Two of these hold the mast of a toy excavator upright on a flat crank 7.5 mm wide, one on each side of it, and 40,000 are needed a year. With the mast's side face and the crank's top as datums, M2 bolts cross the mast 12.5 and 27.5 mm up, and a 2 mm screw with a 3.8 mm head goes down into the crank 6.25 mm out from the face, which is 10 mm from the mast's axis. A blocked arm twists the mast about its own length with 0.72 N m, or rocks it across the crank with 0.62 N m, shared by the pair; the bracket should also serve in other models with 2 mm axles at 5 mm pitch.

The twist loads the foot sideways. The two screws stand 20 mm apart, so 0.72 N m puts 36 N across each. From the screw to the upright's face is 4.25 mm, and 153 N mm on a foot 10 mm wide and 2 mm thick is about 5 MPa, which ABS carries easily.

The upright is also 10 mm wide and 2 mm thick. At 30.5 mm high it leaves 1.9 mm above the top bolt's hole. Its middle holes stand at 5 mm pitch, with pairs half a pitch below them, so axles fit when the bracket is used elsewhere.

The shape is symmetrical, so one injection mould serves both sides of the mast. It parts at the upright's back, and a slide forms the sole and the foot's holes. The weak spot is the rocking: over half the crank's width it pulls on each screw with 83 N, which needs a test. That pull also bends the foot: 83 N at 4.25 mm is 353 N mm, which in a plain foot 2 mm thick is up to 53 MPa, and ABS yields at about 40 MPa. The upright takes this moment on and sheds it only towards the lower bolt: at its lowest pair of holes, 5 mm up, 252 N mm is left on 5.6 mm of width, or up to 68 MPa in a plain upright. So a rib 1.2 mm thick stands along each edge of the foot, rising 10 mm above the foot at the upright and sloping down to nothing beside the screw's axis. The ribs bring the stress to about 22 MPa at those holes and less in the foot, and clear the heads of screw and bolt and the holes. They thin slightly away from the upright, so they leave the mould as the foot does. Axles still pass through every hole, but at the two lowest pairs the ribs leave no room for a 5 mm sleeve above the foot.

The model, in CadQuery:

```python
"""Angle bracket."""

from math import radians, tan
import cadquery as cq

PITCH = 5
FREE_HOLE = 2.2  # in mouldings: a shaft turns in it, and a screw passes
PLAY = 0.1  # the arc of the foot's toe falls so far short of a half circle
DRAFT = 0.6  # degrees
BAR_D = 7.5
BRACKET_W, BRACKET_T, BRACKET_H, BRACKET_FOOT_L, BRACKET_ROOT_R = 10, 2, 30.5, 13, 0.5
BRACKET_RIB_T, BRACKET_RIB_H = 1.2, 10  # along each edge of the foot, against the rocking of the mast; the height is above the foot
BRACKET_ROWS = [(k + 1.5) * PITCH for k in range(5)]  # heights of the middle holes; a pair lies half a pitch under each
BRACKET_FOOT_HOLE = 2 * PITCH - BAR_D / 2
BRACKET_FOOT_HOLES = [(0, BRACKET_FOOT_HOLE), *[(side * PITCH / 2, BRACKET_FOOT_HOLE + PITCH / 2) for side in (-1, 1)]]


def angle_piece(wall, foot_l, screw_y, rows):
    """An upright with middle holes at the heights in rows. Its back lies on XZ and the sole on XY; the foot points along +Y."""
    r, slope = BRACKET_W / 2, tan(radians(DRAFT))
    holes = [(0, z) for z in rows] + [(x, z - PITCH / 2) for z in BRACKET_ROWS for x in (-PITCH / 2, PITCH / 2)]
    upright = (  # the upright's round top and its holes
        cq.Workplane("XZ")
        .moveTo(-r, 0)
        .lineTo(r, 0)
        .lineTo(r, BRACKET_H - r)
        .threePointArc((0, BRACKET_H), (-r, BRACKET_H - r))
        .close()
        .pushPoints(holes)
        .circle(FREE_HOLE / 2)
        .extrude(-wall)
    )
    foot = (
        cq.Workplane("YZ")
        .polyline([(0, 0), (foot_l, 0), (foot_l, BRACKET_T - (foot_l - screw_y) * slope), (0, BRACKET_T + screw_y * slope)])
        .close()
        .extrude(r, both=True)
    )
    toe_y = foot_l - r
    toe_x = r - toe_y * slope
    plan = (  # the foot's drafted sides and round end
        cq.Workplane("XY")
        .moveTo(-r, 0)
        .lineTo(r, 0)
        .lineTo(toe_x, toe_y)
        .threePointArc((0, toe_y + toe_x - PLAY), (-toe_x, toe_y))
        .close()
        .extrude(BRACKET_H + r)
    )
    return (
        upright.union(foot)
        .edges("|X")
        .edges(cq.selectors.NearestToPointSelector((0, wall, BRACKET_T)))
        .fillet(BRACKET_ROOT_R)
        .intersect(plan)
    )


def edge_ribs():
    """A rib along each edge of the foot, which slopes from the upright down to beside the screw and thins that way for the mould."""
    r, lean = BRACKET_W / 2, BRACKET_FOOT_L * tan(radians(DRAFT))
    sunk, fall = BRACKET_T / 2, BRACKET_RIB_H / (BRACKET_FOOT_HOLE - BRACKET_T)  # the ribs run on into foot and upright
    side = (
        cq.Workplane("YZ")
        .polyline([(sunk, sunk), (BRACKET_FOOT_HOLE + sunk / fall, sunk), (sunk, BRACKET_T + BRACKET_RIB_H + sunk * fall)])
        .close()
        .extrude(BRACKET_W, both=True)
    )
    return (
        cq.Workplane("XY")
        .polyline([(r - BRACKET_RIB_T, 0), (r, 0), (r - lean, BRACKET_FOOT_L), (r - BRACKET_RIB_T + lean, BRACKET_FOOT_L)])
        .close()
        .extrude(BRACKET_H)
        .intersect(side)
        .mirror("YZ", union=True)
    )


foot_holes = cq.Workplane("XY").pushPoints(BRACKET_FOOT_HOLES).circle(FREE_HOLE / 2).extrude(2 * BRACKET_T)

result = (
    angle_piece(BRACKET_T, BRACKET_FOOT_L, BRACKET_FOOT_HOLE, BRACKET_ROWS)
    .union(edge_ribs())
    .cut(foot_holes)
)
```
